Three M4 screws hold the pivot and the two stop sleeves of a robot's head to a 4 mm aluminium bracket. Once a cover is on, no spanner reaches behind that bracket. This part receives the screws there.

- Datum: the pivot axis. The screws stand in one row at 0 and ±14 mm, and reach 4 mm past the bracket's back.
- The bracket ends in a 20 mm radius round the axis, so its outer 8 mm holes leave only 2 mm of rim, which needs backing.
- Square to the row, the bracket has two 3 mm pin holes at ±14 mm.
- Each screw clamps with about 4 kN. A knock adds 1.2 kN sideways at each outer sleeve.
- Free room behind the bracket: 43 mm in diameter, 6 mm deep.
- The part must stay in place while no screw is in.
- Yearly need: 3,000.

Thread strength decides the material. Four millimetres of M4 thread offer about 35 mm² to shear, so 4 kN means some 115 MPa. Mild steel S235 yields in shear near 135 MPa; the bracket's own kind of aluminium would yield at about 110.

The plate is a disc 4 mm thick and 40 mm in diameter, laser cut. It covers the bracket's round end to its rim and so backs the thin metal outside the outer holes, with 1.5 mm left to the surrounding room. Its thickness matches the screws' reach, so their ends finish flush.

Three M4 threads lie in a row at 14 mm pitch. Two 3 mm holes, square to the row, take spring pins through the bracket. These hold the plate before the screws arrive and stop it from turning as they are tightened. Holes and threads are made in one jig, so that they line up with the bracket. Zinc plating keeps rust away.

The part in CadQuery (millimetres):

```python
"""Nut plate. Pinned behind the bracket's round end, it takes the sleeves' screws, where the cover leaves no way for a spanner."""

import cadquery as cq

HORN_R = 20
STOP_ARM = 14
NUT_PLATE_T, SPRING_PIN_D = 4, 3  # ISO 8752 pins in H12 holes

SLEEVE_HOLES, SPRING_PIN_HOLES = [(0, 0), (STOP_ARM, 0), (-STOP_ARM, 0)], [(0, STOP_ARM), (0, -STOP_ARM)]

plate = (
    cq.Workplane("XY")
    .circle(HORN_R)
    .extrude(NUT_PLATE_T)
    .cut(cq.Workplane("XY").pushPoints(SLEEVE_HOLES).circle(4 / 2).extrude(NUT_PLATE_T))  # M4
    .cut(cq.Workplane("XY").pushPoints(SPRING_PIN_HOLES).circle(SPRING_PIN_D / 2).extrude(NUT_PLATE_T))
)

result = plate
```
